A robot hand's thumb swings about an upright shaft in front of the palm frame. Design what holds that shaft; 2,000 a year.
- The frame has an upright slot, 4.46 mm wide, 3 mm deep and 20.8 mm long between the centres of its round ends. M2.5 screws come through its floor from behind, 3 and 14 mm above the lower centre.
- The shaft, 3.97 mm across, stands 12 mm in front of the slot's floor and 9.5 mm inboard of its centreline.
- The thumb's hub, with its bearings' flanges, is 18.6 mm tall and starts 1.85 mm below that lower centre. Its flanks are 3.7 mm from the shaft's axis.
- Behind the shaft, a finger actuator stands 3 mm proud of the frame's face.
- Outboard, the palm's cover and the flange of the thumb's rubber boot close in toward the wrist. From 0.2 mm in front of the frame's face onward, keep inboard of a line from 2.2 mm outboard of the slot's centreline, 3 mm above the lower centre, to 1.2 mm inboard of it, 5.9 mm below that centre.
- The thumb swings 75° and needs a fixed stop just beyond.
- 15 N acts on the thumb up to 105 mm above the hub's middle.
- The thumb's swing actuator pushes on the hub, across the frame, 2.5 mm above the slot's lower centre: 105 N running and an estimated 150 N at stall.

The actuator is in the way of a direct mount, so the yoke stands beside it and reaches over, 0.5 mm clear. It is a post with two arms, one above and one below the hub.

The arms are 4 mm thick and 18.7 mm apart, which leaves the hub 0.1 mm of end play. Their centres are 22.7 mm apart, so the thumb's load puts up to 15 × 105 / 22.7 + 7.5 = 77 N on the upper one. The lower one gets 15 × 105 / 22.7 - 7.5 = 62 N from it and 150 × 16.3 / 22.7 = 108 N from the stalled swing actuator, together up to 170 N. Just above that arm the post is thinnest, about 2.5 × 6 mm, and the load passes 6 mm from its middle. That twists it to 170 × 6 / (0.26 × 6 × 2.5²) = 105 MPa, where 7075-T6 yields in shear at about 290. A 4 mm radius round the 4 mm bore leaves 2 mm of wall.

The foot is a 4.4 mm key in the frame's slot. The slot takes the push across the frame and the rocking from the thumb's load. The push acts 12 mm in front of the slot's floor, so it also tips the key over its edge, 2.2 mm from the screws' axes. That pulls with up to 170 × 12 / 2.2 = 930 N, nearly all on the lower screw. A class 8.8 screw tightened to 0.7 N m clamps with about 700 / (0.2 × 2.5) = 1,400 N, so the key stays down. The post's inner corner is placed so that the hub's flank meets it at 75.3°, which gives the stop without another piece.

It is milled from 7075-T6. The bore is reamed through both arms before the gap is cut, so they stay in line.

The part in FreeCAD (millimetres):

```python
"""Thumb yoke.

The lower centre of the frame's slot, on its floor, is at (-36.7, -2.5, 42); z points up, -y forward from the frame and +x inboard.
"""

import math
import FreeCAD as App
import Part
from FreeCAD import Vector

LEAD_IN = 0.3
FRAME_HALF = 5.5
SWING_AXIS = Vector(-27.2, -14.5, 0)
SWING_TRAVEL = 75
HUB_R = 3.7
HUB_Z = 40.9
HUB_TOP = 58
BUSH_BORE = 4
YOKE_ARM, YOKE_GAP = 4, 0.8
YOKE_Z, YOKE_TOP = HUB_Z - YOKE_GAP - YOKE_ARM, HUB_TOP + YOKE_GAP + YOKE_ARM
KEY_W, KEY_Y = 4.4, -2.5  # the foot stands in the frame's slot
YOKE_X, YOKE_FOOT_Z, YOKE_SCREWS = -36.7, 42, (45, 56)


def span(x, y, z):
    """A box from, to on each axis; one number stands for plus and minus."""
    x, y, z = (sorted(v) if isinstance(v, tuple) else (-v, v) for v in (x, y, z))
    return Part.makeBox(x[1] - x[0], y[1] - y[0], z[1] - z[0], Vector(x[0], y[0], z[0]))


def lead_in(d, start, way):
    return Part.makeCone(d / 2 + LEAD_IN, 0, d / 2 + LEAD_IN, start, way)


def foot_threads(x, heights):
    return [Part.makeCylinder(2.5 / 2, 15, Vector(x, KEY_Y, z), Vector(0, -1, 0)) for z in heights]


left, right = YOKE_X - KEY_W / 2, YOKE_X + KEY_W / 2
stop = math.radians(SWING_TRAVEL + 0.3)  # the post's corner stops the hub's flank
post = SWING_AXIS.y + (HUB_R - (SWING_AXIS.x - right) * math.cos(stop)) / math.sin(stop)

# reaches over the index actuator
fillet = 2.5
arc_start = Vector(right, -9 + fillet, 0)
arc_mid = Vector(right + fillet * (1 - math.sqrt(0.5)), -9 + fillet * (1 - math.sqrt(0.5)), 0)
arc_end = Vector(right + fillet, -9, 0)
sides = Part.makePolygon([
    arc_end,
    Vector(SWING_AXIS.x, -9, 0),
    SWING_AXIS + Vector(2.7, 2.9, 0),
    SWING_AXIS + Vector(-2.4, -3.1, 0),
    Vector(left, -9.5, 0),
    Vector(left, KEY_Y, 0),
    Vector(right, KEY_Y, 0),
    arc_start,
])
plan = Part.Face(Part.Wire(sides.Edges + [Part.Arc(arc_start, arc_mid, arc_end).toShape()]))
plan.translate(Vector(0, 0, YOKE_Z))

height = YOKE_TOP - YOKE_Z
base = SWING_AXIS + Vector(0, 0, YOKE_Z)
yoke = plan.extrude(Vector(0, 0, height))
yoke = yoke.fuse(Part.makeCylinder(4, height, base)).removeSplitter()
yoke = yoke.cut(Part.makeCylinder(BUSH_BORE / 2, height, base))

yoke = yoke.cut(span((right, 0), 30, (HUB_Z - YOKE_GAP, HUB_TOP + YOKE_GAP)))
yoke = yoke.cut(span(50, (-30, post), (HUB_Z - YOKE_GAP, HUB_TOP + YOKE_GAP)))
yoke = yoke.cut(span(50, (-FRAME_HALF - 0.2, 0), (0, YOKE_FOOT_Z)))

# follows the palm's corner and the boot's flange
y = -FRAME_HALF - 0.2
corner = Part.Face(Part.makePolygon([
    Vector(left, y, YOKE_Z),
    Vector(left + 3.4, y, YOKE_Z),
    Vector(left, y, YOKE_SCREWS[0]),
    Vector(left, y, YOKE_Z),
]))
yoke = yoke.cut(corner.extrude(Vector(0, -20, 0)))

yoke = yoke.cut(lead_in(BUSH_BORE, Vector(SWING_AXIS.x, SWING_AXIS.y, YOKE_TOP), Vector(0, 0, -1)))
for thread in foot_threads(YOKE_X, YOKE_SCREWS):
    yoke = yoke.cut(thread)

result = yoke.removeSplitter()
Part.show(result)
```
